Leads yarn to the swinging bobbin of a hand winder, from one fixed point. Heights are from the table's top, plan sizes from the guide's own upright pivot axis.

- Pivot: a 3.2 mm bore in the base, from 10.5 to 37 mm high. Above it come a spring 8.5 mm long, a 0.5 mm washer and a push-on ring for 3 mm wire.
- Way out: under the housing, between the table and a ceiling at 10.5 mm. A rib there bears on the guide from above and presses it down 1.2 mm as it folds through 90°. At work the leg rests against a wall there, 120° round from the head's centre as seen from the pivot.
- Winding head: sweeps a circle 66 mm in radius, centred 16 mm from the pivot and 125 mm high. The yarn should arrive near that height.
- Yarn goes in without threading its end.
- Yarn pull: 2 N, with snags of 5 N toward the head.
- 100,000 a year.

One length of 3 mm stainless wire does the whole job, bent in a single run with no joints to catch yarn.

The pivot is 42.5 mm long, enough to pass the bore, spring, washer and ring. From its foot a leg runs out 86 mm under the housing, 6 mm above the table, so it still clears the table when pressed down 1.2 mm. The upright then rises 122 mm and brings the eye to 128 mm, close to the head's centre.

The eye is an open coil of one and a half turns with 1.2 mm between them, so the yarn is laid in from the side. A 26 mm tail points down from it.

A 5 N snag gives 5 × 122 / 2.65 = 230 MPa at the upright's foot, which hard-drawn wire stands. Upright and leg together bend about 12 mm at the eye, and the pivot's play and bending bring that to an estimated 17 mm; the gap to the head is about 23 mm.

The model, in FreeCAD:

```python
"""Yarn guide; z counts from the leg's axis, 6 mm above the table."""

import FreeCAD as App
import Part
from FreeCAD import Vector
from math import cos, radians, sin

WIRE_D = 3
GUIDE_SKEW = 20  # the leg points this far to the back
GUIDE_REACH, GUIDE_H, GUIDE_BEND = 86, 122, 4.5
COIL_R, COIL_PITCH, COIL_TURNS, TAIL_L = 4.8, 4.2, 1.5, 26
PIVOT_L = 42.5

x, y = -GUIDE_REACH * cos(radians(GUIDE_SKEW)), GUIDE_REACH * sin(radians(GUIDE_SKEW))

# pivot, leg and upright lie in one vertical plane
mid = GUIDE_BEND * (1 - cos(radians(45)))
pivot_end = Vector(0, 0, GUIDE_BEND)
leg_start = Vector(GUIDE_BEND, 0, 0)
leg_end = Vector(GUIDE_REACH - GUIDE_BEND, 0, 0)
upright_start = Vector(GUIDE_REACH, 0, GUIDE_BEND)
path = Part.Wire([
    Part.LineSegment(Vector(0, 0, PIVOT_L), pivot_end).toShape(),
    Part.Arc(pivot_end, Vector(mid, 0, mid), leg_start).toShape(),
    Part.LineSegment(leg_start, leg_end).toShape(),
    Part.Arc(leg_end, Vector(GUIDE_REACH - mid, 0, mid), upright_start).toShape(),
    Part.LineSegment(upright_start, Vector(GUIDE_REACH, 0, GUIDE_H)).toShape(),
])
profile = Part.Wire(Part.makeCircle(WIRE_D / 2, Vector(0, 0, PIVOT_L), Vector(0, 0, 1)))
guide = path.makePipeShell([profile], True, False)
guide.rotate(Vector(0, 0, 0), Vector(0, 0, 1), 180 - GUIDE_SKEW)

coil = Part.makeHelix(COIL_PITCH, COIL_PITCH * COIL_TURNS, COIL_R, 0, True)
coil.Placement = App.Placement(
    Vector(x, y + COIL_R, GUIDE_H),
    App.Rotation(Vector(0, -1, 0), Vector(0, 0, -1), Vector(1, 0, 0), "ZXY"),
)
helix = coil.Edges[0]
start, end = helix.FirstParameter, helix.LastParameter

profile = Part.Wire(Part.makeCircle(WIRE_D / 2, helix.valueAt(start), helix.tangentAt(start)))
eye = coil.makePipeShell([profile], True, True)
tail = Part.makeCylinder(WIRE_D / 2, TAIL_L, helix.valueAt(end), helix.tangentAt(end))

result = guide.fuse(eye).fuse(tail).removeSplitter()
Part.show(result)
```
